- Covers the inner face of a measuring bridge's right leg, where users load workpieces.
- Datum: leg's middle plane, table top; y rearward from the front end of the shoe under the leg.
- Shoe and leg taper by 2.5° a side. The shoe's side stands 52.4 mm from the middle at height 22, and 50.6 at height 63. The casting above lies 1.5 mm further in.
- Beam's underside: height 467. The outer cover meets this one at the middle plane.
- A rubber strip, 7 mm wide, borders the casting's window and rear pillar, which stay visible. It leaves the heel at height 78 and curves up near y 43.
- Bearing screws stick out at y 32 and 378, up to height 18. Stop flags, 20 mm long, stand on both ends of the shoe: up to height 21 under the cover, and up to 28 from 61 mm off the middle outward. The guide rail, up to height 32, passes below front and rear.
- A fixed rim passes 64 mm from the middle, at height 41.
- Only knocks from hands. Mechanics take it off to adjust bearings. 150 a year.

A large, curved skin with no load, at 150 a year, suits vacuum forming: one simple mould and 2.5 mm ABS sheet. Nose and heel draw in toward the side face, which lets it release.

Its inside lies on the shoe's side, and its outer face stays about 10 mm from the fixed rim. It ends 2 mm under the beam and 1.5 mm short of the middle plane, so neither the beam nor the other cover touches it.

A router then cuts the openings. The large one follows the outer edge of the rubber strip. Arches at nose and heel pass the rail. Between the bearing screws the skirt hangs to 10 mm above the table; around them and over the flags it is cut back to 22 mm.

It has no screw holes. Tape at its foot and on the strip holds it, and it peels off when the bearings need setting.

The part in CadQuery (millimetres):

```python
"""Right inner shell. x runs from the leg's middle plane, and the shell lies on its minus side; the shoe's front end is at y = 408, the table top at z = 850."""

from itertools import accumulate, pairwise
from math import dist, radians, sqrt, tan
import cadquery as cq

SHOE_PADS = (438, 778)
LEG_HALF, LEG_HALF_Z, LEG_TAPER = 55, 870, 2.5
LEG_TOP = 1317
LEFT_SKIRT = 856
RIGHT_SKIRT = 872
APRON = 860  # the right inner shell hangs this low between the pads
HEEL_Y, HEEL_LEAN = 830, 2.5
SHELL = 2.5
SEAM = 1.5
ARCH_Y = 390
ARCH_TOP = 898
LEG_FRONT = [(380, 830), (379, 900), (382, 968), (396, 1040), (428, 1120), (482, 1212), (524, 1273), (562, 1316), (602, 1343), (655, 1361), (725, 1372), (800, 1376), (832, 1376)]
GASKET_LINE = [(870, 928), (740, 929), (640, 935), (542, 958), (477, 992), (451, 1042), (459, 1095), (493, 1172), (546, 1254), (596, 1291), (680, 1314), (760, 1323), (870, 1327)]
GASKET_W = 7
BOTH = (-1, 1)


def leg_half(z, under=0):
    """Half the leg's thickness at a height, so far under the shell's face."""
    return LEG_HALF - (z - LEG_HALF_Z) * tan(radians(LEG_TAPER)) - under


def heel(z):
    return HEEL_Y + (z - LEFT_SKIRT) * tan(radians(HEEL_LEAN))


def steps(points):
    return [0.0, *accumulate(dist(a, b) for a, b in pairwise(points))]


def inset(points, by):
    """A curve's points, moved to the right of its way."""
    params = steps(points)
    curve = cq.Edge.makeSpline([cq.Vector(*p) for p in points], parameters=params)
    ways = [curve.tangentAt(t, mode="parameter") for t in params]
    return [(p[0] + by * w.y, p[1] - by * w.x) for p, w in zip(points, ways)]


def leg_section(share, front, rear, under, corner):
    """The leg's side outline, drawn in at front and rear, at a share of the way from the seam to the side face."""
    at = lambda y, z: cq.Vector(share * leg_half(z, under), y, z)
    line = inset(LEG_FRONT, front)
    line[0], top = (line[0][0], LEG_FRONT[0][1]), line[-1][1]
    back, round_in = heel(top - corner) - rear, corner * (1 - sqrt(0.5))
    line[-1] = (back - corner, top)
    spots = [at(*p) for p in line]
    turn, foot = at(back, top - corner), at(heel(line[0][1]) - rear, line[0][1])
    return cq.Wire.assembleEdges([
        cq.Edge.makeSpline(spots, parameters=steps(LEG_FRONT)),
        cq.Edge.makeThreePointArc(spots[-1], at(back - round_in, top - round_in), turn),
        cq.Edge.makeLine(turn, foot),
        cq.Edge.makeLine(foot, spots[0]),
    ])


def shell_body(under):
    """Half the leg's skin as a solid, or what lies so far under it."""
    rows = [(-0.1, -0.5, -0.3), (0.2, 1, 0.6), (0.45, 2.6, 1.3), (0.65, 5, 2), (0.8, 8.2, 2.9), (0.9, 12, 4.2), (0.96, 16, 6), (1, 21, 9)]
    sections = [leg_section(s, f + under * (1 - 0.8 * s**4), r + under * (1 - 0.6 * s**6), under, 16 - r - under) for s, f, r in rows]
    return cq.Workplane(obj=cq.Solid.makeLoft(sections))


def gasket_window(by):
    """All that lies within the gasket's middle line, grown by so much."""
    return cq.Workplane("YZ").spline(inset(GASKET_LINE, -by), parameters=steps(GASKET_LINE)).close().extrude(80)


def outline(points):
    """A prism along x through corners (y, z) or (y, z, radius)."""
    body = cq.Workplane("YZ").polyline([p[:2] for p in points]).close().extrude(80)
    for p in points:
        if len(p) > 2:
            body = body.edges(cq.selectors.NearestToPointSelector((40, p[0], p[1]))).fillet(p[2])
    return body


def arches():
    """Notches, seen from the side, that open the leg's rounded nose and its heel for the guide, and an apron for the flags and the pads' screws."""
    low = LEFT_SKIRT - 10
    nose = outline([(ARCH_Y - 24, low), (ARCH_Y + 1, low), (ARCH_Y, ARCH_TOP - 14, 20), (ARCH_Y - 7, ARCH_TOP, 6.5), (ARCH_Y - 24, ARCH_TOP)])
    notch = lambda y, out, top: outline([(y, low), (y + out, low), (y + out, top), (y, top, 6.5)])
    return [nose, notch(HEEL_Y - 5, 25, ARCH_TOP)] + [notch(y - s * 20, s * 110, RIGHT_SKIRT) for s, y in zip(BOTH, SHOE_PADS)]


def make_shell():
    """The vacuum-formed inner half of a leg's cover. It ends under the beam."""
    room = cq.Workplane().box(80 - SEAM, 600, LEG_TOP - 2 - APRON, centered=False).translate((SEAM, 300, APRON))
    shell = shell_body(0).cut(shell_body(SHELL)).intersect(room).cut(gasket_window(GASKET_W / 2))
    for arch in arches():
        shell = shell.cut(arch)
    return shell.mirror("YZ")


result = make_shell()
```
